The sprayer's instrument panel is bolted to two round handle tubes, 25.4 mm outside with a 2 mm wall, in mild steel. Four M6 bolts go straight across through the tubes' middles, and each pulls with about 6 kN when tight. The thin wall would cave in under that.

Design what keeps the tube round at each bolt. It becomes part of the handle before painting, and the tube will be drilled to suit it. The bolt's head lies on one side of the tube and the panel on the other, so nothing may stand proud. Rain and spray must not get into the tube there. 120 a year.

A sleeve through the tube takes the bolt's force past the wall. It is 25.4 mm long, exactly the tube's diameter, so head and panel bear on its ends and neither end stands out.

Outside it measures 10 mm, with a 6.6 mm hole for the M6 bolt. That leaves 44 mm², or 29 mm² at the chamfered ends, where 6 kN press with 204 MPa, below the 235 MPa of S235. The hole in the tube stays small as well.

The same mild steel as the tube lets it be welded in all round, which also seals the tube. Both ends have a 0.5 mm chamfer for that weld, which is dressed flush. It is made from 10 mm bright bar, so the lathe only cuts, chamfers and drills it.

The part in FreeCAD (millimetres):

```python
"""Upright sleeve."""

import FreeCAD as App
import Part
from FreeCAD import Vector

CLEAR = {3: 3.4, 4: 4.5, 5: 5.5, 6: 6.6, 8: 9, 12: 12.5, 18: 18.5}
EDGE = 0.5
BUSH_D = 10  # the sleeve's outside
UPRIGHT_D = 25.4

sleeve = Part.makeCylinder(BUSH_D / 2, UPRIGHT_D, Vector(0, 0, -UPRIGHT_D / 2))
rims = [e for e in sleeve.Edges if isinstance(e.Curve, Part.Circle)]
sleeve = sleeve.makeChamfer(EDGE, rims)

bore = Part.makeCylinder(CLEAR[6] / 2, UPRIGHT_D + 4, Vector(0, 0, -UPRIGHT_D / 2 - 2))

result = sleeve.cut(bore)
Part.show(result)
```
